The ceiling of a furnace chamber faces 1400 °C. The chamber is 500 wide and 475 deep, between two side walls and a back wall, each 50 thick, that end 10 above the ceiling's hot face. In front the ceiling butts against the furnace mouth. A further insulating layer lies on top, 50 above the hot face, and the ceiling is cemented to it. Ten upright heating rods of 25 mm pass through, in two rows 225 to either side of the middle, at 41, 132, 223, 314 and 405 from the front edge; they must hang free, though they may be slightly bent and the ceiling shrinks with use. Gas leaves through a 20 mm passage at mid-width, 290 from the front. Annual need: 60.

Light fibre board suits a ceiling, because it weighs little and stores little heat. I use a grade prefired for 1600 °C, 50 thick, sawn to 600 x 525 so that it covers all three walls.

A plain butt joint would let radiation shine straight through to the layer behind. So a rebate 10 deep and 50 wide is routed along both sides and the back, and the walls stand up into it. The joint turns a corner, and the step keeps the walls from leaning inward. The front edge has no rebate, as no wall stands there.

The rod holes are 36, which leaves 5.5 round each rod for bent rods and shrinking board. Still, 7 of board remains between each hole and the side wall's face. The 20 mm gas passage goes straight through. All of it is routed from the hot face in one setting.

The part in CadQuery (millimetres):

```python
"""Chamber roof.

Its hot face lies on z = 0 and the board's middle on x = y = 0, with the front edge at y = -262.5.
The y values below count from the furnace's front, 85 ahead of that edge.
"""

import cadquery as cq

DEPTH = 750
CHAMBER_W = 500
CHAMBER_Y = (85, 560)
BOARD = 50
REBATE = 10
CHAMBER_D = CHAMBER_Y[1] - CHAMBER_Y[0]
HOT_W, HOT_D = CHAMBER_W + 2 * BOARD, CHAMBER_D + BOARD
HOT_Y = CHAMBER_Y[0] + HOT_D / 2
FLUE_Y, FLUE_D = DEPTH / 2, 20
ROD_X = 225
ROD_Y = 126
ROD_PITCH = 91
RODS = 5
ROD_HOLE = 36
ROD_YS = [ROD_Y + k * ROD_PITCH for k in range(RODS)]
SIDES = (-1, 1)
RODS_AT = [(side * ROD_X, y) for side in SIDES for y in ROD_YS]


def pierced_board(w, d, y0):
    """A level board behind the mouth, with holes for the rods and the gas."""
    return (
        cq.Workplane("XY")
        .rect(w, d)
        .pushPoints([(x, y - y0) for x, y in RODS_AT])
        .circle(ROD_HOLE / 2)
        .pushPoints([(0, FLUE_Y - y0)])
        .circle(FLUE_D / 2)
        .extrude(BOARD)
    )


# rebate for the three walls
chamber = (
    cq.Workplane("XY")
    .center(0, -BOARD / 2)
    .rect(CHAMBER_W, CHAMBER_D)
    .extrude(REBATE)
)
rebate = cq.Workplane("XY").rect(HOT_W, HOT_D).extrude(REBATE).cut(chamber)

result = pierced_board(HOT_W, HOT_D, HOT_Y).cut(rebate)
```
